This is the removable rear skin of a robot's sensor column, and warm air leaves through it. All heights are from the floor.

The front skin is 135 mm wide outside, 2.5 thick, with 14 mm corners, and ends 44 behind the column's centre. The frame's rear web lies 67 behind, with M4 threads on the centreline at 344 and 492, and 3 mm spacers on them. The web has a window 84 wide, from 372 to 424. About 15 m³/h of air comes through it.

A louvre with a 70 x 80 face is bonded outside, centred at 398. Its back is open, 60 x 70, within a flat rim. Its two 3 mm pegs are 40 apart at 435.5. Foam is squeezed at the bottom to 318 and at the top to 517, and a collar 138.5 x 128.5 stands inside up to 332.

It lives outdoors in sun and rain. Make 100 a year without a mould.

The skin continues the front one, so it takes the same 135 mm width, 14 mm corners and 2.5 mm wall. Its back lies 72.5 behind centre, which sets its inner face on the spacers. From there the flanks run forward 28.5 mm to the joint. ABS sheet, routed and bent hot over a form, needs no mould at 100 a year. A laser would melt its edges and give off poisonous fumes.

The air opening is 60 x 52 with 4 mm corners, in line with the frame's window. At 15 m³/h the air passes it at 15 / 3600 / 0.0031 = 1.3 m/s. Behind the louvre's face it leaves 5 mm of wall at each side, and 14 mm above and below. The adhesive goes under the louvre's rim, which is 5 mm wide all round. Two 3.4 mm holes take the pegs and fix the louvre's height.

Both screws are on the centreline, above and below the louvre, so a straight driver reaches them. The edges at 318 and 517 press into the foam. The outside is painted white.

The part in OpenSCAD (millimetres):

```openscad
// Column back. The cooling air leaves through it, behind the frame's window.
//
// The origin is on the column's centre, 314 above the floor; x points ahead and z up.

$fn = 96;
eps = 0.01;

SIDES = [-1, 1];
CLEAR_M3 = 3.4;
CLEAR_M4 = 4.5;
SPINE_Z = 314;
COLUMN = [145, 135];
COLUMN_R = 14;
COLUMN_TOP = 522;
COVER_T = 2.5;
COVER_SPLIT = -44;
CAP_T = 2;
COLUMN_SEAL_GAP = 3;
DECK_SEAL_GAP = 4;
FRAME_TOP = COLUMN_TOP - CAP_T;
FRAME_WINDOW = [84, 52, 8];  // in the rear web, for a hand at the head's plugs
FRAME_WINDOW_Z = 372;        // the height of its sill
COVER_SCREW_Z = [344, 492];
LOUVRE_WINDOW = [60, 70];
LOUVRE_PEG_AT = [20, 37.5];
OUTLET = [LOUVRE_WINDOW[0], FRAME_WINDOW[1]];
OUTLET_R = 4;
OUTLET_Z = FRAME_WINDOW_Z + FRAME_WINDOW[1] / 2;

module rounded_rectangle(size, r) {
    offset(r = r)
        square([size[0] - 2 * r, size[1] - 2 * r], center = true);
}

module column_section(inset = 0) {
    rounded_rectangle([COLUMN[0] - 2 * inset, COLUMN[1] - 2 * inset], COLUMN_R - inset);
}

// The column's wall behind the split.
module column_cover() {
    height = FRAME_TOP - COLUMN_SEAL_GAP - SPINE_Z;
    translate([0, 0, DECK_SEAL_GAP])
        linear_extrude(height - DECK_SEAL_GAP)
            intersection() {
                difference() {
                    column_section();
                    column_section(COVER_T);
                }
                translate([COVER_SPLIT - COLUMN[0], -COLUMN[1]])
                    square([COLUMN[0], 2 * COLUMN[1]]);
            }
}

// Cuts a 2D shape through the rear wall, at a height above the floor; y up, z out.
module through_rear(z) {
    translate([-COLUMN[0] / 2, 0, z - SPINE_Z])
        rotate([90, 0, -90])
            translate([0, 0, -COVER_T - eps])
                linear_extrude(COVER_T + 2 * eps)
                    children();
}

difference() {
    column_cover();

    for (z = COVER_SCREW_Z)
        through_rear(z)
            circle(d = CLEAR_M4);

    through_rear(OUTLET_Z) {
        rounded_rectangle(OUTLET, OUTLET_R);
        for (side = SIDES)
            translate([side * LOUVRE_PEG_AT[0], LOUVRE_PEG_AT[1]])
                circle(d = CLEAR_M3);
    }
}
```
